- Between heating steps, a hot aluminium block of 0.39 kg is lowered onto this part to cool. It arrives at about 80 °C; the room is at 15 to 32 °C.
- Datum: the middle of the footprint on a flat bed; x forward, y across.
- The block's face is 110 mm across and reaches forward to x = 35. It must come to rest 56 mm above the bed, and this part is its lower stop.
- The bed has 4.5 mm holes at y = ±51.
- A fan, 50 × 50 × 12 mm with holes 40 mm apart, blows through from the front. Its centre is 32 mm above the bed, so its top stands higher than the resting face. It must stay 2 mm clear of the block.
- The lift can press down with 470 N.
- 150 are needed a year.

Cooling starts with stored heat, so the sink has to be heavy as well as finned. Its section, 110 × 56 mm less eight ducts of 9 × 48 mm, weighs 0.54 kg at 74 mm length. A block at 80 °C and a sink at 20 °C would settle near (0.39 × 80 + 0.54 × 20) / 0.93 = 45 °C, even before the fan helps.

The section is constant, so it is extruded in 6063-T6, sawn, tapped and black anodised. The fins are 3 mm thick and point down. The top stays a flat, 8 mm thick contact face, and the bed closes the gaps into ducts. The fan faces the four middle ducts; the outer four get little of its air.

The outer legs are 8.5 mm thick to take the M4 threads from the bed. The fan hangs on two M4 screws in the top plate, as its lower holes face open ducts. The front face lies at x = 37, which keeps the fan 2 mm from the block.

The model, in CadQuery:

```python
"""Heat sink."""

import cadquery as cq

PLATE = 8
BASE_Z = 30
RAIL_HEIGHT = 16
CARRIER = (110, 74)
CARRIER_Z = 185
LIFT_RANGE = (-35, 51)
CARRIER_FACES = (-16, 20)
INSULATOR = 5
FOIL = 1
HEATER = 18
HEATER_Z = CARRIER_FACES[0] - INSULATOR - FOIL
BED_Z = BASE_Z + RAIL_HEIGHT + PLATE
SINK_HEIGHT = CARRIER_Z + LIFT_RANGE[0] + HEATER_Z - HEATER - BED_Z
PITCH = {3: 0.5, 4: 0.7, 5: 0.8, 6: 1, 8: 1.25}  # metric coarse
RIGHT = (1, 0, 0)
BACK = (0, 1, 0)
DOWN = (0, 0, -1)


def grid(du, dv, at=(0, 0), nu=2, nv=2):
    return [(at[0] + du * (i - (nu - 1) / 2), at[1] + dv * (j - (nv - 1) / 2)) for i in range(nu if du else 1) for j in range(nv if dv else 1)]


SINK_SCREWS, SINK_FAN_SCREWS = grid(0, 102), grid(40, 0, (0, SINK_HEIGHT - 4))


def tapped(body, plane, spots, size, depth):
    """Blind threads, drilled three pitches deeper."""
    return (
        body.copyWorkplane(cq.Workplane(plane))
        .pushPoints(spots)
        .cboreHole(size - PITCH[size], size, depth, depth + 3 * PITCH[size])
    )


slots = cq.Workplane("XY").rarray(1, 12, 1, 8).rect(CARRIER[1], 9).extrude(SINK_HEIGHT - 8)

result = (
    cq.Workplane("XY")
    .box(CARRIER[1], CARRIER[0], SINK_HEIGHT, centered=(True, True, False))
    .cut(slots)
)
result = tapped(result, cq.Plane((0, 0, 0), RIGHT, DOWN), SINK_SCREWS, 4, 11)
result = tapped(result, cq.Plane((CARRIER[1] / 2, 0, 0), BACK, RIGHT), SINK_FAN_SCREWS, 4, 11)
```
